Last gear of the walking drive in a toy dinosaur. It drives the crankshaft through a sprung dog, and must turn on alone when a child holds a leg. Datum: the dog's face of the gear, z along the shaft, away from the dog.

- The driving pinion has 18 teeth of module 0.5, 20 degrees, on an axis 13.5 mm away, and covers z = -1.5 to 4. The gear halves its speed.
- A wheel in one piece with the pinion, 20.7 mm across, covers z = 4 to 7. Its teeth pass 3.15 mm from the gear's axis.
- The shaft is a hexagon, 3 mm across flats. The gear is not driven by it.
- The dog has six round teeth on a radius of 4.9 mm, each 3.8 across at the root and 0.8 high, with flanks 60 degrees from the axis. A spring presses it on with 26 N.
- A crank journal, 7.4 mm across, faces the gear at z = 14 and must take that thrust.
- Three ribs of the box end at z = -0.2, from a radius of 7.6 mm outward. They keep the gear from following the dog.
- Torque: 0.076 N m running, 0.16 at slip.
- Greased, in a closed box; 60,000 a year.

Half the speed of an 18-tooth pinion means 36 teeth. At slip the tooth load is 0.16 / 0.009 = 18 N. With a face of 3 mm that gives 18 / (3 x 0.5 x 0.38), about 31 MPa, so acetal will do, and it slides well on steel and, with grease, on the dog. The teeth are thinned by 0.12 mm for backlash.

Six pockets in the face match the dog's teeth with 0.06 mm of play. They are under 0.9 mm deep, so 2.1 mm of gear remains behind them.

The spring's 26 N has to go somewhere. A hub, 5.7 mm across at its root, runs from the gear to z = 14 and rests against the crank journal, which saves a spacer. It can hardly be thicker, since the pinion's wheel passes it with 0.3 mm to spare. The bore is round and starts at 3.56 mm, just over the hexagon's corners, so the gear turns on them when the clutch slips.

It is injection moulded with the teeth in the core and a pin gate on the flat face round the hub, where the next wheel is 1 mm away. On the other face its nib would hold the dog off or scrape the ribs. The hub and bore have half a degree of draft.

The model, in CadQuery:

```python
"""Clutch gear."""

import math
import cadquery as cq


def sin(a):
    return math.sin(math.radians(a))


def cos(a):
    return math.cos(math.radians(a))


def tan(a):
    return math.tan(math.radians(a))


def polar(r, a):
    return (r * cos(a), r * sin(a))


def post(d, z0, z1, draft):
    """A round boss or hole, d across at z0; toward z1 it widens by the draft, or narrows if that is negative."""
    h = z1 - z0
    return cq.Solid.makeCone(d / 2, d / 2 + h * tan(draft), h, cq.Vector(0, 0, z0))


MODULE = 0.5
OUTPUT = 36
BACKLASH = 0.12
FACE = 3
HEX = 3
HUB = 5.7
DOGS, DOG_CIRCLE, DOG_RAMP = 6, 4.9, 60
JOURNAL_END = 14


def teeth(count, thinner=0.0):
    """Involute teeth of 20 degrees."""
    pitch = MODULE * count / 2
    base, root, tip = pitch * cos(20), pitch - MODULE * 1.25, pitch + MODULE
    middle = (base + tip) / 2

    def involute(r):
        return math.degrees(math.sqrt(max(r * r / base / base - 1, 0)) - math.acos(min(base / r, 1)))

    half = math.degrees((MODULE * math.pi / 2 - thinner) / 2 / pitch) + involute(pitch)
    outline = cq.Workplane("XY").moveTo(*polar(root, -half))
    for k in range(count):
        a = 360 * k / count
        if k:
            outline = outline.lineTo(*polar(root, a - half))
        rising = [polar(r, a - half + involute(r)) for r in (base, middle, tip)]
        falling = [polar(r, a + half - involute(r)) for r in (tip, middle, base)]
        outline = (
            outline.lineTo(*rising[0])
            .threePointArc(*rising[1:])
            .lineTo(*falling[0])
            .threePointArc(*falling[1:])
            .lineTo(*polar(root, a + half))
        )
    return outline.close()


dog = post(3.8 + 0.06, 0, 0.8 + 0.06, -DOG_RAMP)
dogs = (
    cq.Workplane("XY")
    .polarArray(DOG_CIRCLE, 0, 360, DOGS)
    .eachpoint(lambda loc: dog.moved(loc))
)

gear = (
    teeth(OUTPUT, BACKLASH)
    .extrude(FACE)
    .union(cq.Workplane(obj=post(HUB, FACE, JOURNAL_END, -0.55)))
    .cut(cq.Workplane(obj=post(HEX / cos(30) + 0.1, -0.1, JOURNAL_END + 0.1, 0.55)))
    .cut(dogs)
)

result = gear
```
